A junction joins four solar cables to one. Its splice is already moulded into a hard polypropylene body, apart from a 1.6 mm hole in each face, at x = 21 and y = 0, down to the copper at z = ±3, and this piece is the outside that people handle and fix. Measure x from the face where the four branches leave, and z from the cables' plane.

- Body to cover: x = 1.5 to 30, 8.1 mm thick; 37.6 mm wide to x = 14, narrowing to 31 mm at x = 18.5, where it steps in to 20 mm, then to 15.8 mm at x = 23.7 and 9.2 mm at x = 30; with a recess 6.5 × 33 mm at x = 12 in each face, down to z = ±2.5.
- Its cuffs, 7.6 mm across, reach x = −2.5 on the branches and x = 35 on the trunk.
- Jackets: 6 mm, at y = ±5 and ±15 towards −x, and at y = 0 towards +x.
- Fixing: two M4 screws 27 mm apart, or ties.
- Room: 60 × 45 × 12 mm.
- The cables get bent where they leave.
- Outdoors, −40 to +85 °C, copper at up to 105 °C; 1000 V inside.
- 200,000 a year.

The outside has to seal to polypropylene and bend with the cables, so I choose a flame-retardant TPE of a 105 °C cable grade, injected over the hard body so that the two fuse. It also fills the recesses and is locked there.

The skin is 1.2 mm on the faces and sides, 1 mm beside the screw heads and 1.5 mm at both ends, which makes the body 40 mm wide, 31.5 mm long and 10.5 mm thick. Five pins in each mould half centre the insert and leave small dimples through the skin.

Each branch gets a boot 10 mm long and 9.2 mm across, so neighbours at a 10 mm pitch stay 0.8 mm apart. The trunk's is 11 mm long. Three grooves, 1 mm wide, let a boot bend, and four spines across them keep it in one piece. The grooves start beyond the hard cuffs, where bending is possible.

The ears are 6 mm thick with 5.3 mm holes, which forgive badly placed screws. Round recesses of 9.5 mm take the heads.

The part in FreeCAD (millimetres):

```python
"""Outer mould."""

import math
import FreeCAD as App
import Part
from FreeCAD import Vector

DRAFT = 1
CABLE_D = 6
JUNCTION_W, JUNCTION_L, JUNCTION_T, JUNCTION_R = 40, 31.5, 10.5, 1.2
SIDE_L, FRONT_W, CORNER_R = 17, 16, 8
EAR_X, EAR_PITCH, EAR_D, EAR_T, EAR_HOLE = 25, 27, 9.5, 6, 5.3
BOOT_PITCH, BOOT_D, BOOT_L, TRUNK_BOOT_D, TRUNK_BOOT_L, BOOT_TAPER = 10, 9.2, 10, 10.2, 11, 0.6
BOOT_GROOVES, BOOT_GROOVE_PITCH, BOOT_GROOVE, SPINE = 3, 2.2, 1, 1.6
DIMPLES, DIMPLE = [(4.5, -13.5), (5.5, 0), (4.5, 13.5), (16.5, -13.5), (16.5, 13.5)], (1, 2)
SKIN, WEB_T, KEY = 1.2, 5, (12, 6.5, 33)  # KEY: x, length and width of the inner mould's pockets
INNER = [(1.5, 18.8), (14, 18.8), (18.5, 15.5), (18.5, 10), (23.7, 7.9), (30, 4.6)]
CUFF_D, CUFF_X, TRUNK_CUFF_X = 7.6, -2.5, 35  # the inner mould runs on along each jacket into its boot
CUFF_GAP = 0.005  # keeps the outer cuffs from grazing the inner mould's side walls
BRANCH_STRIP, TRUNK_STRIP = 7, 25.5  # where the jackets end
SPLICE_X, SPLICE_L, SPLICE_H, STEADY_D = 17.5, 7, 6, 1.6
BRANCH_Y = [BOOT_PITCH * (1.5 - i) for i in range(4)]

X, Z = Vector(1, 0, 0), Vector(0, 0, 1)
SLOPE = math.tan(math.radians(DRAFT))


def outline(side, z, inset):
    """A wire at height z, symmetric about the X axis, from the (x, y, radius) corners of its +y side."""
    corners = [(x, -y, r) for x, y, r in side] + side[::-1]
    points = [Vector(x, y, z) for x, y, r in corners]
    bends = []
    for i, (x, y, r) in enumerate(corners):
        a = (points[i] - points[i - 1]).normalize()
        b = (points[(i + 1) % len(points)] - points[i]).normalize()
        normal_a, normal_b = Z.cross(a), Z.cross(b)
        corner = points[i] + (normal_a + normal_b) * (inset / (1 + a.dot(b)))
        if not r:
            bends.append((corner, None, corner))
            continue
        turn = a.cross(b).z / (1 + a.dot(b))  # tangent of half the angle, negative in a hollow corner
        radius = math.copysign(r, turn) - inset
        start, end = corner - a * (radius * turn), corner + b * (radius * turn)
        centre = start + normal_a * radius
        middle = centre + (corner - centre).normalize() * abs(radius)
        bends.append((start, middle, end))
    edges = []
    for i, (start, middle, end) in enumerate(bends):
        if middle is not None:
            edges.append(Part.Arc(start, middle, end).toShape())
        edges.append(Part.LineSegment(end, bends[(i + 1) % len(bends)][0]).toShape())
    return Part.Wire(edges)


def drafted(side, bottom, top, slope):
    """A block whose walls lean in by slope, with its nominal outline at z = 0."""
    return Part.makeLoft([outline(side, z, z * slope) for z in (bottom, top)], True, True)


def half_section(*steps):
    """Half the section of a round body along x, from (x, diameter) steps."""
    points = [(steps[0][0], 0), *[(x, d / 2) for x, d in steps], (steps[-1][0], 0), (steps[0][0], 0)]
    return Part.Face(Part.makePolygon([Vector(x, y, 0) for x, y in points]))


def spliced_cables(reach=20):
    """The room that the jackets take; cores and sleeve lie within the inner mould."""
    branches = [Part.makeCylinder(CABLE_D / 2, BRANCH_STRIP + reach, Vector(-reach, y, 0), X) for y in BRANCH_Y]
    trunk = Part.makeCylinder(CABLE_D / 2, JUNCTION_L + reach - TRUNK_STRIP, Vector(TRUNK_STRIP, 0, 0), X)
    return branches + [trunk]


def inner_body():
    side = [(x, y, 1 if BRANCH_STRIP < x < TRUNK_STRIP else 0) for x, y in INNER]
    body = drafted(side, 0, JUNCTION_T / 2 - SKIN, SLOPE)

    x, length, width = KEY
    pocket = [(x - length / 2, width / 2, 1), (x + length / 2, width / 2, 1)]
    body = body.cut(drafted(pocket, WEB_T / 2, JUNCTION_T / 2, -SLOPE))

    # left by the pins that steady the splice
    bottom, top = SPLICE_H / 2, JUNCTION_T / 2
    body = body.cut(Part.makeCone(STEADY_D / 2 + bottom * SLOPE, STEADY_D / 2 + top * SLOPE, top - bottom,
                                  Vector(SPLICE_X + SPLICE_L / 2, 0, bottom)))

    body = body.fuse(body.mirror(Vector(0, 0, 0), Z)).removeSplitter()
    cuffs = [Part.makeCylinder(CUFF_D / 2 - CUFF_GAP, BRANCH_STRIP - CUFF_X, Vector(CUFF_X, y, 0), X)
             for y in BRANCH_Y]
    cuffs.append(Part.makeCylinder(CUFF_D / 2, TRUNK_CUFF_X - TRUNK_STRIP, Vector(TRUNK_STRIP, 0, 0), X))
    return body.fuse(cuffs).removeSplitter()


def boot(d, length):
    """A cable boot along x; four spines cross its grooves."""
    part = half_section((-SKIN, d), (0, d), (length, d - BOOT_TAPER)).revolve(Vector(0, 0, 0), X, 360)
    part = part.makeFillet(0.4, [e for e in part.Edges if e.BoundBox.XMin > length - 0.01])
    for i in range(BOOT_GROOVES):
        x = length - BOOT_GROOVE_PITCH * (i + 1)
        groove = Part.makeCylinder(d, BOOT_GROOVE, Vector(x, 0, 0), X)
        groove = groove.cut(Part.makeCylinder(d / 2 - BOOT_GROOVE, BOOT_GROOVE, Vector(x, 0, 0), X))
        groove = groove.cut(Part.makeBox(BOOT_GROOVE, SPINE, 3 * d, Vector(x, -SPINE / 2, -1.5 * d)))
        groove = groove.cut(Part.makeBox(BOOT_GROOVE, 3 * d, SPINE / 2, Vector(x, -1.5 * d, -SPINE / 4)))
        part = part.cut(groove)
    return part


def outer_body():
    side = [(0, JUNCTION_W / 2, 0), (SIDE_L, JUNCTION_W / 2, CORNER_R), (JUNCTION_L, FRONT_W / 2, CORNER_R)]
    ears = [(EAR_X, EAR_PITCH / 2), (EAR_X, -EAR_PITCH / 2)]
    branch_boot, trunk_boot = boot(BOOT_D, BOOT_L), boot(TRUNK_BOOT_D, TRUNK_BOOT_L)

    body = drafted(side, 0, JUNCTION_T / 2, SLOPE)
    rim = [e for e in body.Edges if e.BoundBox.ZMin > JUNCTION_T / 2 - 0.01 and e.BoundBox.XMax > 1]
    body = body.makeFillet(JUNCTION_R, rim)

    for x, y in ears:  # room for the screw heads
        body = body.cut(Part.makeCylinder(EAR_D / 2, EAR_T, Vector(x, y, EAR_T / 2)))
    body = body.fuse([Part.makeCone(EAR_D / 2, EAR_D / 2 - EAR_T / 2 * SLOPE, EAR_T / 2, Vector(x, y, 0))
                      for x, y in ears]).removeSplitter()
    for x, y in ears:  # for M4 or M5 screws, or cable ties
        body = body.cut(Part.makeCone(EAR_HOLE / 2, EAR_HOLE / 2 + 0.1, EAR_T, Vector(x, y, 0)))
    for x, y in DIMPLES:  # left by the pins that centre the inner mould
        corner = Vector(x - DIMPLE[0] / 2, y - DIMPLE[1] / 2, JUNCTION_T / 2 - SKIN)
        body = body.cut(Part.makeBox(*DIMPLE, SKIN, corner))

    body = body.fuse(body.mirror(Vector(0, 0, 0), Z)).removeSplitter()
    branch_boot = branch_boot.rotated(Vector(0, 0, 0), Z, 180)
    boots = [branch_boot.translated(Vector(0, y, 0)) for y in BRANCH_Y]
    boots.append(trunk_boot.translated(Vector(JUNCTION_L, 0, 0)))
    return body.fuse(boots).removeSplitter()


result = outer_body().cut(inner_body()).cut(spliced_cables())
Part.show(result)
```
